Inside a parts washer's tank, a loose draining shelf of 520 x 512 mm needs a support along each long wall. The walls are flat, upright 1.2 mm steel, 521.6 mm apart, and must not be pierced; the shelf stands on the lower edges of its 20 mm flanges and must lift straight out, but not slide lengthwise toward a pump at one end. Each support may take most of 250 N when parts lie to one side, stands in water-based cleaner all day with its ledge about 10 mm under the surface, and is needed 6,000 times a year.

With no holes allowed in the wall, the support has to be welded on, so I make it an angle of 2 mm DC01 with a 25 mm leg flat on the wall for spot welds. It is laser-cut, bent on the brake and coated with the tank. Spot welds alone leave a gap between leg and wall that the coating does not reach, and cleaner that creeps in would rust the 1.2 mm wall from there. So a bead of seam sealer that bears the cleaner and the coating's cure closes the leg's edges all round, after welding and before coating. Along the top it lies in the 4 mm deep groove that the long bend leaves at the wall, and stays below the ledge's surface, because the shelf can slide over it.

The other leg reaches 25 mm inward. The shelf has 9.6 mm of sideways play in all; pushed fully to the far wall, it still overlaps this leg by 15 mm.

Both ends of the ledge turn up 14 mm above its surface as stops. They stand 526 mm apart inside, so the 520 mm shelf drops in with 6 mm of play and cannot slide to the pump. The stops start 6 mm from the wall, which keeps their bends clear of the long bend. The piece is symmetrical, so one shape serves both walls.

CAD program (CadQuery, mm):

```python
"""Shelf rail. Both ends turn up as stops for the work shelf."""

import cadquery as cq

THICK = 2
TRAY_L = 520
RAIL = 25
RAIL_L = TRAY_L + 10
RAIL_STOP = 16

t, relief = THICK, 3 * THICK

# Angle along the rail, bent with inside radius t
# Once it is welded to the wall, seam sealer closes its leg's edges before coating
angle = (
    cq.Workplane("YZ")
    .polyline([(0, -RAIL), (0, 0), (RAIL, 0), (RAIL, -t), (t, -t), (t, -RAIL)])
    .close()
    .extrude(RAIL_L / 2 - relief, both=True)
    .edges(cq.selectors.NearestToPointSelector((0, t, -t)))
    .fillet(t)
    .edges(cq.selectors.NearestToPointSelector((0, 0, 0)))
    .fillet(2 * t)
)

# Shelf flange with its upturned stops
inside = (
    cq.Workplane("XY", origin=(0, relief, 0))
    .box(RAIL_L - 2 * t, RAIL - relief, RAIL_STOP, centered=(True, False, False))
    .edges("|Y and <Z")
    .fillet(t)
)
stops = (
    cq.Workplane("XY", origin=(0, relief, -t))
    .box(RAIL_L, RAIL - relief, RAIL_STOP, centered=(True, False, False))
    .edges("|Y and <Z")
    .fillet(2 * t)
    .cut(inside)
)

result = angle.union(stops)
```
